Two lengths of an overhead I-section track meet end to end on site. A pair of these parts, one on each side of the web, joins them.

- Web: 8 mm thick. Take the joint line and the lower flange's top face as datum.
- Free height on the web: from 3 to 115 mm above that flange.
- Trolley wheels pass with their inner faces 12 mm from the web, and can wander by 1.5 mm toward it.
- Worst load: a trolley of 7.4 kN right over the joint, with track supports 150 mm to one side and 160 mm to the other.
- Fitted overhead by two people, who can reach each side of the web.
- One drawing should serve both sides. 24 a year.

With the trolley on the joint, the pair carries 7.4 kN x 150 x 160 / 310 = 573 N m. Two plates 90 mm high and 8 mm thick have no hole at the joint line, and see 27 MPa there. S235 plate is ample; it is cut to 240 x 90 mm, then countersunk and tapped.

Thickness is also a matter of room. A face 8 mm from the web leaves the wheel 4 mm, or 2.5 mm when it wanders. Ordinary screw heads or nuts would be hit, so M8 countersunk heads lie flush, and the screws' tips stand out by only 1 mm.

Nuts are avoided by threading each plate for the other's screws. Four countersunk holes lie at 40 and 95 mm from the joint, staggered 25 mm above and below the middle. Four M8 threads sit at their mirror images. Turned round on the far side of the web, the same plate takes the screws of the first, and four screws hold each length of track.

The model, in CadQuery:

```python
"""Fish plate. Its screws are sunk, as the wheels pass close by.

x runs along the track from the joint line, y up from the plate's middle, which lies 63 above the lower flange's top face, and z out from the web.
"""

import cadquery as cq

CLEAR = {3: 3.4, 4: 4.5, 5: 5.5, 6: 6.6, 8: 9, 10: 11, 12: 13.5, 16: 18}  # ISO 273, medium
FISH = (240, 90)
FISH_T = 8
FISH_SCREWS = [(-95, 25), (-40, -25), (40, 25), (95, -25)]  # each plate's heads, staggered against those of the other
FISH_THREADS = [(-y, z) for y, z in FISH_SCREWS]


def sink_of(d):
    return round(2.24 * d, 2)


result = (
    cq.Workplane("XY")
    .box(*FISH, FISH_T, centered=(True, True, False))
    .edges("|Z")
    .fillet(5)
    .faces(">Z")
    .workplane()
    .pushPoints(FISH_SCREWS)
    .cskHole(CLEAR[8], sink_of(8), 90)  # for ISO 10642 screws
    .pushPoints(FISH_THREADS)
    .hole(8)
)
```
